A pneumatic cylinder lifts a carriage that runs on two rails of its own. This piece joins rod and carriage without letting them force each other out of line.

1. Carriage: 20 mm thick, with a T-slot right through its thickness. The slot is 6.8 mm high and 33 wide with round ends. Below it a neck 17.5 mm wide leads down and opens 14 mm below the slot's roof.
2. Rod: thread M10 x 1.25, from 6 to 28 mm below the slot's roof. A lock nut 5 mm high must fit on it too.
3. Force at 6 bar: 804 mm² x 0.6 MPa = 482 N up, 691 x 0.6 = 415 N down.
4. Motion: 100 mm at 150 mm/s, with little lost travel when it reverses.
5. Service: the cylinder is drawn out sideways along the slot, with this piece still on its rod.
6. No lubrication. 150 a year.

Rod and rails never line up exactly, so the joint must push and pull but give sideways. A round head loose in the T-slot does that, and it slides out along the slot with the cylinder.

The head is 25 mm across and 6.5 thick. It has 0.3 mm of play in height, which is all the travel lost at a reversal, and 0.6 mm to each side. The 16 mm shank has 0.75 mm a side in the neck. Pulling down, the head bears on about 92 mm² of ledge: 415 / 92 = 4.5 MPa.

A length of 21 mm puts 15 mm of the rod's thread into the joint and leaves room below for the lock nut. Two flats, 14 mm apart, take a spanner while the nut is tightened.

All of it is round but the flats, so it is turned on the bar and tapped through from the head. Stainless 303 cuts freely and needs only passivating, so no coating eats into the play.

CAD program (FreeCAD, mm):

```python
"""Floating joint. Screwed on the rod, M10 x 1.25. Its head floats in the carriage's T-slot, so the guides put no side load on the rod.
z = 0 is its lower end, 21 below the slot's roof when the head bears on it; the head is at the top."""

import FreeCAD as App
import Part
from FreeCAD import Vector

SIDES = (-1, 1)

ROD_THREAD = (10, 1.25)  # d, pitch
COUPLER_L = 21
COUPLER_D = 16
COUPLER_HEAD = (25, 6.5)
COUPLER_FLATS = (14, 6)


def block(x0, x1, y0, y1, z0, z1):
    corner = Vector(min(x0, x1), min(y0, y1), min(z0, z1))
    return Part.makeBox(abs(x1 - x0), abs(y1 - y0), abs(z1 - z0), corner)


def spanner_flats(across, z0, z1):
    return [block(s * across / 2, s * across, -across, across, z0, z1) for s in SIDES]


(head, thick), (across, height), r = COUPLER_HEAD, COUPLER_FLATS, ROD_THREAD[0] / 2

part = Part.makeCylinder(COUPLER_D / 2, COUPLER_L - thick)
part = part.fuse(Part.makeCylinder(head / 2, thick, Vector(0, 0, COUPLER_L - thick)))
part = part.cut(Part.makeCylinder(r, COUPLER_L + 2, Vector(0, 0, -1)))
for flat in spanner_flats(across, 0, height):
    part = part.cut(flat)

result = part.removeSplitter()
Part.show(result)
```
